Between the front ends of four swinging links, two on each side, this part holds the fork of a small desk robot upright. Measure from the middle of the lower pivot axis; the upper axis is 16 mm above it. Each of the four pivots is a steel post with a shank 1.5 mm long, knurled to 4.45 mm, whose collar seats on an outward face 18.5 mm from the middle. The fork's flat back bears on a plane 6.8 mm ahead of the axes and is held by two M3 by 5 screws from the front, 15 mm apart and 15 mm up, through 1.5 mm of fork. Nothing else comes within 11 mm behind the axes. The usual load is 50 g, 22 mm ahead of the axes, but a jammed fork pushes 5.6 N at 37 mm. The pivots must stay in line, or the arm binds. 10,000 a year.

Two outward faces joined by a flat front make a shallow U, so I bend it from one piece of 1.5 mm 5052-H32 in a progressive die. It reaches 4.5 mm behind the axes and 4.5 mm above and below them.

The posts' holes end only 1.7 mm from the bends. Punched to size first, they would be pulled out of shape, and the pivots would lose their line. They are punched small and drilled to 4.2 mm in a jig after bending.

The sheet alone gives M3 three turns. Collars drawn 0.6 mm to the rear make it 4.2, and leave the front flat for the fork. A second pair of tapped collars lies 1 mm above the lower axis. A slot across the middle and a notch in the lower edge open up the front.

CAD program (CadQuery, mm):

```python
"""Carrier. Shallow U between the links' front ends. Origin: the middle of the lower pivot axis."""

import cadquery as cq

M3 = 3
T = 1.5
BEND_R = T
COLLAR_D, COLLAR_H = M3 + T, 0.6  # tapped collars, as high as the metal of the 2.5 core hole gives: 4.2 turns that bear 1.5 kN
POST_HOLE = 4.2
PIVOT_GAP = 16
CHEEK_X = 17
LINK_HOLE = 3
CARRIER_FRONT, CARRIER_EDGE, CARRIER_SLOT, CARRIER_NOTCH = 6.8, 4.5, (13, 4), (9, 1.5)
FORK_SCREW_X = 7.5
FORK_SCREW_Z = 15
SIDES = (1, -1)

low, high = -CARRIER_EDGE, PIVOT_GAP + CARRIER_EDGE
notch_w, notch_h = CARRIER_NOTCH
depth = CARRIER_FRONT + CARRIER_EDGE
back = cq.Workplane("XZ").workplane(offset=CARRIER_FRONT - T)

# The bent sheet: a U, open toward +y
inside = (
    cq.Workplane("XY", origin=(0, T - CARRIER_FRONT, low))
    .box(2 * CHEEK_X, depth, high - low, centered=(True, False, False))
    .edges("|Z and <Y")
    .fillet(BEND_R)
)
carrier = (
    cq.Workplane("XY", origin=(0, -CARRIER_FRONT, low))
    .box(2 * (CHEEK_X + T), depth, high - low, centered=(True, False, False))
    .edges("|Z and <Y")
    .fillet(BEND_R + T)
    .cut(inside)
    .edges("|X and >Y")
    .fillet(4)
)

# Notch in the lower edge
notch = (
    back.polyline([
        (-notch_w / 2 - notch_h, low),
        (-notch_w / 2, low + notch_h),
        (notch_w / 2, low + notch_h),
        (notch_w / 2 + notch_h, low),
    ])
    .close()
    .extrude(T)
)
carrier = (
    carrier.cut(notch)
    .edges("|Y")
    .filter(lambda e: abs(e.Center().x) < CHEEK_X - BEND_R)
    .fillet(1)
)

# Slot and link holes
slot = back.center(0, PIVOT_GAP / 2).slot2D(*CARRIER_SLOT).extrude(T)
link_holes = (
    back.pushPoints([(0, FORK_SCREW_Z), (0, PIVOT_GAP - FORK_SCREW_Z)])
    .circle(LINK_HOLE / 2)
    .extrude(T)
)
carrier = carrier.cut(slot).cut(link_holes)

# Extruded collars, standing on the sheet's inner face
screws = [(s * FORK_SCREW_X, z) for s in SIDES for z in (FORK_SCREW_Z, PIVOT_GAP - FORK_SCREW_Z)]
collars = back.pushPoints(screws).circle(COLLAR_D / 2).extrude(-COLLAR_H)
threads = back.pushPoints(screws).circle(M3 / 2).extrude(T, both=True)
carrier = carrier.union(collars).cut(threads)

# Post holes through both cheeks
posts = (
    cq.Workplane("YZ")
    .pushPoints([(0, 0), (0, PIVOT_GAP)])
    .circle(POST_HOLE / 2)
    .extrude(CHEEK_X + 2 * T, both=True)
)
result = carrier.cut(posts)
```
